Two panels side by side close the clamp end of a moulding machine, so that nobody can reach the moving platen. You design one; it must serve on either side.

Datum: the machine's centre line and the floor. The opening runs from 680 to 2,222 mm up and 1,300 mm out to each side. At its outer edge stands a side guard with a 100 mm wide flange facing you; it has 9 mm holes 1,250 mm from the centre line, at 880 and 2,022 mm. The two panels meet on the centre line and must be joined there at the same heights.

No process load, but people will lean on it. Two fitters must be able to lift it off. Indoors, 120 a year.

Sheet does the job at this volume without tooling: 2 mm S235, laser-cut and folded into a shallow tray of 1,300 x 1,542 mm. All four edges turn up by 40 mm, which stiffens the large flat against leaning. The corners are relieved so that the folds don't collide.

Two 9 mm holes through the face, 50 mm from the outer edge, match the side guard's flange. Two more go through the inner edge's fold, 22 mm from the face, where the panels stand back to back and are bolted together. All holes lie 200 mm from top or bottom, so turning the panel half round makes the other side's.

The face weighs 1.30 x 1.54 x 15.7 = 31 kg, and the folds about 3 kg more: a lift for two.

The part in CadQuery (millimetres):

```python
"""End guard. The origin is the middle of the face, on its machine side: 650 from the machine's centre line and 1,451 above the floor.
x points to the side guard, y up, and z away from the machine, as the folds do."""

import cadquery as cq

CLEARANCE = {8: 9}
THIN = 2  # folded steel; the inside bend radius is one thickness
GUARD_Y, GUARD_D, GUARD_Z = 1300, 100, (680, 2222)


def size(span):
    return span[1] - span[0]


def folded(across, along, depth, thickness):
    """A channel along y, open at the top, with its two bends rounded."""
    outer = (
        cq.Workplane("XY")
        .box(across, along, depth, centered=(True, True, False))
        .edges("|Y and <Z")
        .fillet(2 * thickness)
    )
    inner = (
        cq.Workplane("XY", origin=(0, 0, thickness))
        .box(across - 2 * thickness, along, depth - thickness, centered=(True, True, False))
        .edges("|Y and <Z")
        .fillet(thickness)
    )
    return outer.cut(inner)


def tray(width, height, depth, thickness):
    """A panel on z = 0 with its four edges folded up and its corners relieved."""
    relief = 2 * (2 * thickness + 1)
    sides = folded(width, height - relief, depth, thickness)
    ends = folded(height, width - relief, depth, thickness).rotate((0, 0, 0), (0, 0, 1), 90)
    return sides.union(ends)


def make_end_guard():
    guard = tray(GUARD_Y, size(GUARD_Z), 40, THIN)
    seam_y = size(GUARD_Z) / 2 - 200
    seam_screws = (
        cq.Workplane("XY")
        .pushPoints([(GUARD_Y / 2 - GUARD_D / 2, y) for y in (-seam_y, seam_y)])
        .circle(CLEARANCE[8] / 2)
        .extrude(THIN)
    )
    end_seam_screws = (
        cq.Workplane("YZ", origin=(-GUARD_Y / 2, 0, 0))
        .pushPoints([(y, 22) for y in (-seam_y, seam_y)])
        .circle(CLEARANCE[8] / 2)
        .extrude(THIN)
    )
    return guard.cut(seam_screws).cut(end_seam_screws)


result = make_end_guard()
```
